- Turns a robot's flange drive through 90°, from a shaft along the forearm to one across it, at 1:1.
- Datum: the apex where both axes cross; z runs along this gear's own shaft.
- Mating gear: straight mitre, module 3, 14 teeth, 8 mm wide, 20° pressure angle. Shims on its shaft set the backlash.
- Shaft: 15 mm, with a key 5 wide and 16 long centred at z = 27, standing 2 mm proud. Circlips bear at z = 17.7 and z = 36; their lugs reach 11 mm from the axis.
- A larger mitre pair has the same apex and turns at another speed. Its teeth begin 32.4 mm from the apex along the same 45° cones. Its gear on the crossing shaft has a flat toe face, 41 mm across, 25.4 mm from this gear's axis.
- Runs in grease, 19 N m at peak, up to 3,000 rpm.
- One per robot, 1,500 a year.

At 1:1 the gear repeats its mate's teeth: module 3, 14 teeth, 8 mm wide. The heel lies 29.7 mm from the apex, 2.7 mm short of the larger pair's teeth. Its tips reach 23.1 mm from the axis, so they clear the larger gear's toe face by 2.3 mm, the closest gap.

At the middle of the face the radius is 18.2 mm, and the tooth force is 19 / 0.0182 = 1,050 N. By Lewis, with a form factor of 0.32, that bends the teeth at about 160 MPa. This suits case-hardened 16MnCr5.

A flat toe face at z = 17.7 reaches 13 mm from the axis. The inner circlip, lugs included, sits on it inside the ring of teeth. Behind the teeth a 26 mm hub runs to the outer circlip at z = 36. That gives the key its full length and leaves 3.2 mm of metal over the keyway.

The blank is turned from bar, the teeth are milled and the keyway is broached. After hardening the bore is ground, and the teeth are lapped in a pair with the mating gear's.

The model, in build123d:

```python
"""Flange mitre."""

import math
from typing import NamedTuple
from build123d import *

LEAD_IN = 0.6
SEAL_CONE = 2.3, 5  # leads a shaft into a lip seal, DIN 3760: height and length
LEAST_BORE = 14  # smaller holes are only drilled
HERE = Location()


def up(height):
    return Pos(0, 0, height)


def polar(radius, angle):
    return radius * math.cos(math.radians(angle)), radius * math.sin(math.radians(angle))


def outline(corners):
    """A closed outline through corners (u, v) or (u, v, radius)."""
    ends = []
    for k, corner in enumerate(corners):
        before, here, after = (Vector(*corners[(k + i) % len(corners)][:2]) for i in (-1, 0, 1))
        if len(corner) < 3 or not corner[2]:
            ends.append([here])
            continue
        a, b = (before - here).normalized(), (after - here).normalized()
        half = math.acos(a.dot(b)) / 2
        reach = corner[2] / math.tan(half)
        ends.append([here + a * reach, here + (a + b).normalized() * (corner[2] / math.sin(half) - corner[2]), here + b * reach])
    return joined(ends)


def joined(ends):
    edges = []
    for here, after in zip(ends, ends[1:] + ends[:1]):
        if len(here) == 3:
            edges.append(Edge.make_three_point_arc(*here))
        if (after[0] - here[-1]).length > 1e-6:
            edges.append(Edge.make_line(here[-1], after[0]))
    return Wire(edges)


def oblong(u0, u1, v0, v1, radius=0):
    return outline([(u0, v0, radius), (u1, v0, radius), (u1, v1, radius), (u0, v1, radius)])


def slab(wire, z0, z1, at=HERE):
    return at * Solid.extrude(up(z0) * Face(wire), (0, 0, z1 - z0))


class Flat(NamedTuple):
    """An oblong face about each place, cleared to a height above it."""
    name: str
    places: list
    length: float
    width: float
    height: float
    corner: float = 0

    def shape(self):
        return slab(oblong(-self.length / 2, self.length / 2, -self.width / 2, self.width / 2, self.corner), 0, self.height)


def cut(features):
    """Takes machined features out of the part that is being built."""
    flats = [feature for feature in features if isinstance(feature, Flat)]
    for batch in (*([flat] for flat in flats), [feature for feature in features if feature not in flats]):
        add([place * feature.shape() for feature in batch for place in feature.places], mode=Mode.SUBTRACT)


class Turned(NamedTuple):
    """A turned piece along z from its start: steps (diameter, end) of the outside and of the bore. Grooves are (diameter, start, end)."""
    start: float
    outside: list
    inside: list = []
    grooves: list = []
    bore_grooves: list = []
    head: list = []  # corners (radius, z) ahead of the first step
    cones: list = []  # the edges (diameter, z) that go through a lip seal

    def contour(self, way):
        """Corners (radius, z) along the outside (way 1) or the bore (way -1), with each edge that stands out broken."""
        steps = self.outside if way > 0 else self.inside or [(0, self.outside[-1][1])]
        points = list(self.head) if way > 0 else []
        begin = points[-1][1] if points else self.start
        for k, (d, end) in enumerate(steps):
            for z, turn, other in ((begin, 1, k - 1), (end, -1, k + 1)):
                rise = way * (d - steps[other][0]) / 2 if 0 <= other < len(steps) else -1 if other < 0 and points else 9
                edge = min(LEAD_IN, rise / 3) if (way > 0 or d >= LEAST_BORE) and rise > 0 and (not 0 <= other < len(steps) or steps[other][0]) else 0
                high, long = SEAL_CONE if (d, z) in self.cones else (edge, edge)
                points += [(d / 2 - way * high, z), (d / 2, z + turn * long)][::turn] if edge else [(d / 2, z)]
            begin = end
        return points

    def under(self, teeth):
        """What is left of a spur gear's blank below its teeth."""
        return self._replace(outside=[(teeth.root_d - 0.5 if d == teeth.tip_d else d, end) for d, end in self.outside])

    def section(self):
        with BuildSketch(Plane.XZ) as half:
            add(Face(outline(self.contour(1) + self.contour(-1)[::-1])))
            for d, z0, z1 in self.grooves:
                add(Face(oblong(d / 2, d / 2 + 4, z0, z1)), mode=Mode.SUBTRACT)
            for d, z0, z1 in self.bore_grooves:
                add(Face(oblong(d / 2 - 4.5, d / 2, z0, z1)), mode=Mode.SUBTRACT)
        return half.sketch


PRESSURE_ANGLE = math.radians(20)
BACKLASH = 0.04  # in modules; half of it comes off a gear's teeth


class Teeth(NamedTuple):
    module: float
    count: float
    backlash: float = BACKLASH

    @property
    def pitch_r(self):
        return self.module * self.count / 2

    @property
    def tip_d(self):
        return self.module * (self.count + 2)

    @property
    def root_d(self):
        return self.module * (self.count - 2.5)

    def flank(self, over=0):
        """Points (radius, degrees from the tooth's middle) from the root to the tip, or so far over it."""
        base, root, tip = self.pitch_r * math.cos(PRESSURE_ANGLE), self.root_d / 2, self.tip_d / 2 + over
        low = max(base, root)
        radii = [root] * (root < base) + [low + share * (tip - low) for share in (0, 0.1, 0.3, 0.65, 1)]
        thick = (math.pi - self.backlash) / (2 * self.count) + math.tan(PRESSURE_ANGLE) - PRESSURE_ANGLE
        return [(r, math.degrees(thick - math.tan(a) + a)) for r in radii for a in [math.acos(min(1, base / r))]]

    def arcs(self, angle, side, over=0):
        """One flank of the tooth at that angle, as it is passed anticlockwise."""
        points = [Vector(*polar(r, angle + side * a)) for r, a in self.flank(over)]
        curve = [points[-5:-2], points[-3:]] if self.count < 40 else [[points[-5], points[-3], points[-1]]]
        pieces = [points[:1]] * (len(points) - 5) + curve
        return pieces if side < 0 else [piece[::-1] for piece in pieces[::-1]]

    def ring(self, z0, z1):
        """A spur gear's teeth on a thin rim; one of them lies on +x."""
        teeth = joined([piece for k in range(self.count) for side in (-1, 1) for piece in self.arcs(360 * k / self.count, side)])
        return Solid.extrude(up(z0) * Face(teeth, [Wire.make_circle(self.root_d / 2 - 1)]), (0, 0, z1 - z0))

    def gap(self):
        """The outline of the gap between two teeth, about +x."""
        first, second = self.arcs(-180 / self.count, 1, 0.2), self.arcs(180 / self.count, -1, 0.2)
        return joined([*first, *second, [second[-1][-1] + Vector(self.module, 0)], [first[0][0] + Vector(self.module, 0)]])


class Mitre(NamedTuple):
    """A straight mitre gear with its apex at the origin and its back toward +z."""
    teeth: Teeth
    face: float

    @property
    def toe(self):
        return 1 - self.face / (self.teeth.pitch_r * math.sqrt(2))

    @property
    def toe_z(self):
        return self.head()[0][1]

    def corner(self, share, height):
        """(radius, z) of the tooth at that share of the cone's length, so many modules above the pitch cone."""
        rise = height * self.teeth.module / math.sqrt(2)
        return round(share * (self.teeth.pitch_r + rise), 1), round(share * (self.teeth.pitch_r - rise), 1)

    def head(self):
        """The blank from its toe face round to its back face."""
        return [self.corner(self.toe, -1.5), self.corner(self.toe, 1), self.corner(1, 1), self.corner(1, -1.6)]

    def gap_at(self, share):
        spur = Teeth(self.teeth.module * share, self.teeth.count * math.sqrt(2))
        back_cone = Plane((0, 0, 2 * self.teeth.pitch_r * share), x_dir=(1, 0, -1), z_dir=(1, 0, 1))
        return back_cone * spur.gap()

    def gaps(self):
        gap = Solid.make_loft([self.gap_at(self.toe - 0.08), self.gap_at(1.02)], True)
        return [Rot(0, 0, (k + 0.5) * 360 / self.teeth.count) * gap for k in range(self.teeth.count)]


CROSS_SHAFT_D = 20
TOOL_SHAFT_D = 15


class Key(NamedTuple):
    """A square parallel key, DIN 6885 A, and how deep its keyways are in the shaft and in the hub."""
    width: float
    hub: float
    length: float
    sunk: float


SHAFT_KEY, CROSS_KEY = Key(5, 2.3, 16, 3), Key(6, 2.8, 18, 3.5)  # the first is this gear's; the second is for 20 mm shafts


def key_for(d):
    return CROSS_KEY if d == CROSS_SHAFT_D else SHAFT_KEY


def hub_keyway(bore, z0, z1, key=None):
    key = key or key_for(bore)
    return slab(oblong(0, bore / 2 + key[1], -key[0] / 2, key[0] / 2), z0, z1)


class Gear(NamedTuple):
    """A gear along z: its blank, its teeth, where a spur gear's run from and to, and its keyway: bore, from, to, (width, depth)."""
    blank: Turned
    teeth: object
    face: tuple = ()
    keyway: tuple = ()
    work: list = []


def keyed(bore, start, end):
    return bore, start, end, key_for(bore)[:2]


SMALL_MITRE = Mitre(Teeth(3, 14), 8)
MITRE_HUB_D, FLANGE_MITRE_BACK = 26, 36


def mitre_gear(mitre, bore, *hub):
    return Gear(Turned(mitre.toe_z, list(hub), [(bore, hub[-1][1])], head=mitre.head()), mitre, keyway=keyed(bore, mitre.toe_z - 5, hub[-1][1]))


FLANGE_MITRE = mitre_gear(SMALL_MITRE, TOOL_SHAFT_D, (MITRE_HUB_D, FLANGE_MITRE_BACK))
g = FLANGE_MITRE

with BuildPart() as part:
    if g.face:
        revolve(g.blank.under(g.teeth).section(), Axis.Z)
        add(g.teeth.ring(*g.face))
    else:
        revolve(g.blank.section(), Axis.Z)
        add(g.teeth.gaps(), mode=Mode.SUBTRACT)
    if g.keyway:
        add(hub_keyway(*g.keyway), mode=Mode.SUBTRACT)
    if g.work:
        cut(g.work)

result = part.part
```
